Design the link that makes a robot finger's end joint follow its middle joint. It joins two hardened Ø2 pins, 25.32 mm apart, and swings freely on both. It lives in a flat lane 1.6 mm wide between the finger's links.

Take the lower pin as datum, with z toward the upper pin and y toward the palm. Two Ø2 hinge pins also cross the lane and move past the link as the finger bends. One travels on a 3.4 mm arc about the lower pin, from y −1.9, z 2.8 to y −2.9, z −1.8. The other travels on a 3.65 mm arc about the upper pin, from y 3.0, z 27.3 to y 2.4, z 22.6.

The worst pull is 470 N, with the finger fully bent. Grease is applied at assembly. Quantity: 900 a year.

A straight bar 2.3 mm deep would run into the first hinge pin by about 0.3 mm when the finger is straight. So the bar bows 1.45 mm to the palm side near the lower pin, crosses over, and bows as far to the back near the upper one.

The bow costs strength. At 2.3 × 1.52 mm the bar sees 470 / 3.5 = 134 MPa of pull and 470 × 1.45 / 1.34 = 508 MPa of bending, 640 in all. Aluminium or soft stainless would yield, while hardened spring steel has ample margin.

The 1.52 mm thickness leaves 0.08 mm of play in the lane. A flat outline like this is laser-cut from strip. The two holes are then reamed to 2.03 mm, for free running on the pins, before the plate is hardened. The eyes are 3.4 mm across, and the inside corners are rounded to keep stress down at the bends.

The part in build123d (millimetres):

```python
"""Coupler."""

import cmath
import math
from collections import namedtuple
from build123d import *

X = Vector(1, 0, 0)
PITCH = {1.6: 0.35, 2: 0.4, 2.5: 0.45, 3: 0.5, 4: 0.7, 6: 1}
PLAY = 0.03
DRILL_POINT = 0.6
Bore = namedtuple("Bore", "at along d depth kind through sink pitch", defaults=("drill", True, 0, None))
MIDDLE = 25
Finger = namedtuple("Finger", "x z fan spread bend curl")
FINGERS = {"index": Finger(30, 107, 9, -1, 0, 12), "middle": Finger(10, 113, 3, -6.5, 21, 37.5), "ring": Finger(-10, 108, -7, -4, 0, 66), "little": Finger(-30, 95.5, -19, -11, 0, 33.5)}
Hinge = namedtuple("Hinge", "arm pin bush hub mandrel depth bar")
KNUCKLE_HINGE, CURL_HINGE = Hinge(5.7, 3, 4, 3.6, 4.3, 4.9, (7, 10.2)), Hinge(4.7, 2, 3, 4.2, 3.8, 5.5, (5.5, 7.5))
KNUCKLE_PIN, KNUCKLE_BUSH, JOINT_PIN, JOINT_BUSH = *KNUCKLE_HINGE[1:3], *CURL_HINGE[1:3]
CRANK = 3.4
ROCKER = 3.65
CRANK_ANGLE = 135
EYE = 1.7
LITTLE_COUPLER = 0.4
COUPLER_X = 2.34
COUPLER_T = 1.52
COUPLER_BOW = (1.45, 2.2)
COUPLER_DEPTH = 2.3
CRANK_PIN, ROCKER_PIN = cmath.rect(CRANK, math.radians(CRANK_ANGLE)), cmath.rect(ROCKER, -math.radians(CRANK_ANGLE))  # z + iy
COUPLER_L = {name: abs(MIDDLE + ROCKER_PIN - CRANK_PIN) + LITTLE_COUPLER * (name == "little") for name in FINGERS}


def rod(at, along, d, length, mode=Mode.ADD):
    add(Solid.make_cylinder(d / 2, length, Plane(at, z_dir=along)), mode=mode)


def disc(u, v, r, mode=Mode.ADD):
    with Locations((u, v)):
        Circle(r, mode=mode)


def outline(points, mode=Mode.ADD):
    turn = sum(a[0] * b[1] - b[0] * a[1] for a, b in zip(points, [*points[1:], points[0]]))
    Polygon(*(points if turn > 0 else points[::-1]), align=None, mode=mode)


def lever(p, r, q, s):
    """Two eyes and the tangents between them."""
    a, b = complex(*p), complex(*q)
    sides = [(b - a) / abs(b - a) * cmath.rect(1, way * math.acos((r - s) / abs(b - a))) for way in (1, -1)]
    disc(*p, r)
    disc(*q, s)
    outline([(c.real, c.imag) for c in (a + r * sides[0], b + s * sides[0], b + s * sides[1], a + r * sides[1])])


def corners(sketch, inside):
    """The inside or the outside corners of a sketch."""
    found = []
    for face in sketch.faces():
        for v in face.vertices():
            ways = [e % 0 if (e @ 0 - Vector(v)).length < 1e-5 else -(e % 1) for e in face.edges() if min((e @ t - Vector(v)).length for t in (0, 1)) < 1e-5]
            if len(ways) == 2 and (middle := ways[0] + ways[1]).length > 0.05 and face.is_inside(Vector(v) + middle.normalized() * 0.02) != inside:
                found.append(v)
    return found


def core_depth(b):
    """How deep the drill goes: a blind thread has room for the tap's lead."""
    return b.depth + (2 * (b.pitch or PITCH[b.d]) if b.kind == "tap" and not b.through else 0)


def bores(table):
    for b in table:
        rod(b.at, b.along, b.d, b.depth, Mode.SUBTRACT)
        if core_depth(b) > b.depth:
            rod(b.at, b.along, b.d - (b.pitch or PITCH[b.d]), core_depth(b), Mode.SUBTRACT)
        if b.kind == "seat":
            add(Solid.make_cone(b.d / 2, 0, DRILL_POINT * b.d / 2, Plane(b.along * b.depth + b.at, z_dir=b.along)), mode=Mode.SUBTRACT)
        if b.sink:
            add(Solid.make_cone(b.sink / 2, b.d / 2, (b.sink - b.d) / 2, Plane(b.at, z_dir=b.along)), mode=Mode.SUBTRACT)


def coupler_holes(length):
    return [Bore((COUPLER_X + COUPLER_T, 0, z), -X, JOINT_PIN + PLAY, COUPLER_T, "ream") for z in (0, length)]


length = COUPLER_L["index"]

path = [(0, 0), COUPLER_BOW, (-COUPLER_BOW[0], length - COUPLER_BOW[1]), (0, length)]
with BuildPart() as plate:
    with BuildSketch(Plane.YZ.offset(COUPLER_X)) as side:
        lever(path[1], COUPLER_DEPTH / 2, path[2], COUPLER_DEPTH / 2)
        lever(path[0], EYE, path[1], COUPLER_DEPTH / 2)
        lever(path[3], EYE, path[2], COUPLER_DEPTH / 2)
        fillet(corners(side, True), EYE)
    extrude(amount=COUPLER_T)
    bores(coupler_holes(length))

result = plate.part
```
